Design the lid that closes the encoder room of a servo motor to IP64. Zero is the room's rim; outward is positive.

- Rim: 100 mm square outside, less up to 0.5 mm a side for draft, flats 65.5 wide, corners relieved to radius 50. Pockets in the left and right sides start 40.4 from the middle and run outward from 23.5 above and below it.
- Room mouth: an 89 mm circle, widened to 92 mm at the four flats.
- M4 threads at (±29, ±44.6), for screws with heads 7 wide and 2.8 high.
- A 1 mm sponge gasket lies on the rim and seals when squeezed by about a third, however hard the screws are tightened.
- Plugs inside reach to −1 and need 3 mm of air for their leads.
- The lid and its screws may stand out 8 mm.
- 8,000 are needed each year.

The squeeze must not depend on the screws, so the cover needs feet of exact height beside its sealing face. A die casting in A380 gives these without machining; it is only tumbled and painted.

Four feet at the screws rest on the rim, and the face between them stays 0.65 mm off it. That squeezes the 1 mm gasket by 35%.

The cover stands 5 mm above the rim and is hollowed to a 2.5 mm wall, which leaves 3.5 mm over the plugs. A lip 2 mm high finds the 89 mm mouth with about 0.3 mm a side. It is open for 24 mm at top and bottom, and the cover fits either way up.

The screws sit in corner pockets on 2.8 mm of metal, so their heads end at 5.6 mm. The outline is 0.2 mm inside the 100 mm square, so its edge stands up to 0.3 mm proud where draft has narrowed the rim.

The part in CadQuery (millimetres):

```python
"""Rear cover."""

import math
import cadquery as cq

SQUARE = 100
LAND = 65.5  # width of each flat side
RELIEF_ROOT, RELIEF_R = 50, 20  # corner reliefs for the mounting bolts: depth from the axis, and radius
EDGE_R, LEDGE_R = 1.4, 1.2
COVER_AT = 180
LENGTH = 185
TIE_Y = 29
WING_X, WING_Y, WING_R = 40.4, 23.5, 4.5  # pockets along the sides for the shield's screws
COVER_TIE_Y = 44.6
COVER_HOLE = 4.5
COVER_T, COVER_INSET, COVER_EDGE = LENGTH - COVER_AT, 0.2, 0.75
COVER_SEAT, COVER_POCKET_R, COVER_POCKET_SLOPE = 2.8, 4.8, 20
COVER_WALL, LIP_D, LIP_T, LIP_H, LIP_GAP = 2.5, 88.4, 2.2, 2, 24
GASKET_GAP = 0.65
FOOT_R = 1.4


def tan(degrees):
    return math.tan(math.radians(degrees))


SIGNS = [(1, 1), (-1, 1), (-1, -1), (1, -1)]
COVER_TIES = [(i * TIE_Y, j * COVER_TIE_Y) for i, j in SIGNS]


def body_outline(inset=0.0):
    """Four flats and four corner reliefs, with the side pockets of the rear screws."""
    half, land, centre = SQUARE / 2 - inset, LAND / 2 - inset, (RELIEF_ROOT + RELIEF_R) / math.sqrt(2)
    kink, root = centre - math.sqrt((RELIEF_R + inset) ** 2 - (centre - land) ** 2), (RELIEF_ROOT - inset) / math.sqrt(2)
    edge, hollow = EDGE_R - inset, EDGE_R + inset
    side = [(half, WING_Y - inset, edge), (WING_X - inset, WING_Y - inset, WING_R + inset),
            (WING_X - inset, land, LEDGE_R - inset)]
    quarter = [*side, (kink, land, hollow), (land, kink, hollow), (land, half, edge)]
    corners = [(i * x, j * y, r) for i, j in SIGNS for x, y, r in quarter[::i * j]]
    edges = []
    for (x0, y0, _), (x1, y1, _) in zip(corners, corners[1:] + corners[:1]):
        start, end = cq.Vector(x0, y0, 0), cq.Vector(x1, y1, 0)
        if x0 == x1 or y0 == y1:
            edges.append(cq.Edge.makeLine(start, end))
        else:
            middle = cq.Vector(math.copysign(root, x0), math.copysign(root, y0), 0)
            edges.append(cq.Edge.makeThreePointArc(start, middle, end))
    outline = cq.Face.makeFromWires(cq.Wire.assembleEdges(edges))
    for radius in sorted({c[2] for c in corners}):
        spots = [(x, y) for x, y, r in corners if r == radius]
        outline = outline.fillet2D(
            radius, [v for v in outline.Vertices() if any(math.hypot(v.X - x, v.Y - y) < 1e-6 for x, y in spots)])
    return outline


def rectangle(x0, y0, x1, y1):
    """A sketch of the rectangle between two opposite corners."""
    return cq.Sketch().polygon([(x0, y0), (x1, y0), (x1, y1), (x0, y1), (x0, y0)])


def at_corners(tool):
    """The tool of one screw, repeated at all four."""
    return tool.mirror("YZ", union=True).mirror("XZ", union=True)


inside = LIP_D / 2 - LIP_T
plate = cq.Solid.extrudeLinear(body_outline(COVER_INSET), cq.Vector(0, 0, COVER_T - GASKET_GAP), 2.5)
cover = (
    cq.Workplane(obj=plate)
    .translate((0, 0, GASKET_GAP))
    .faces(">Z").edges().fillet(COVER_EDGE)
)

# the lip that pilots in the room, open at top and bottom so that the cover fits either way up
lean = (GASKET_GAP + LIP_H) * tan(5)
gap = (
    cq.Workplane("XY", origin=(0, 0, -LIP_H))
    .rect(LIP_GAP, 2 * SQUARE)
    .extrude(LIP_H + GASKET_GAP, taper=5)
)
lip = (
    cq.Workplane("XZ")
    .polyline([(inside - lean, GASKET_GAP), (LIP_D / 2 - 0.2 + lean, GASKET_GAP), (LIP_D / 2 - 0.2, -LIP_H), (inside, -LIP_H)])
    .close()
    .revolve(360, (0, 0, 0), (0, 1, 0))
    .cut(gap)
)
recess = (
    cq.Workplane("XZ")
    .polyline([(0, GASKET_GAP), (inside - 0.6, GASKET_GAP), (inside - 1, COVER_T - COVER_WALL), (0, COVER_T - COVER_WALL)])
    .close()
    .revolve(360, (0, 0, 0), (0, 1, 0))
    .faces(">Z").edges().fillet(1.2)
)
cover = cover.union(lip).cut(recess)

# the screws clamp through these, which sets the gasket's squeeze
foot = (
    cq.Workplane("XY", origin=(0, 0, GASKET_GAP))
    .placeSketch(
        rectangle(TIE_Y - FOOT_R, COVER_TIE_Y - FOOT_R, LAND / 2 - COVER_INSET, SQUARE / 2 - COVER_INSET)
        .vertices(">X and >Y").fillet(EDGE_R - COVER_INSET)
    )
    .extrude(-GASKET_GAP, taper=5)
)
cover = cover.union(at_corners(foot))

depth = COVER_T - COVER_SEAT
pocket_r = COVER_POCKET_R + depth * tan(COVER_POCKET_SLOPE)
pocket = (
    cq.Workplane("XY", origin=(0, 0, COVER_T))
    .placeSketch(
        rectangle(TIE_Y - pocket_r, COVER_TIE_Y - pocket_r, TIE_Y + 15, COVER_TIE_Y + 15)
        .vertices("<X and <Y").fillet(pocket_r)
    )
    .extrude(-depth, taper=COVER_POCKET_SLOPE)
    .faces("<Z").edges().fillet(0.8)
)
cover = cover.cut(at_corners(pocket))

# the diameter holds at the narrow end
holes = (
    cq.Workplane("XY")
    .pushPoints(COVER_TIES)
    .circle(COVER_HOLE / 2 + COVER_SEAT * tan(4))
    .extrude(COVER_SEAT, taper=4)
)
result = cover.cut(holes)
```
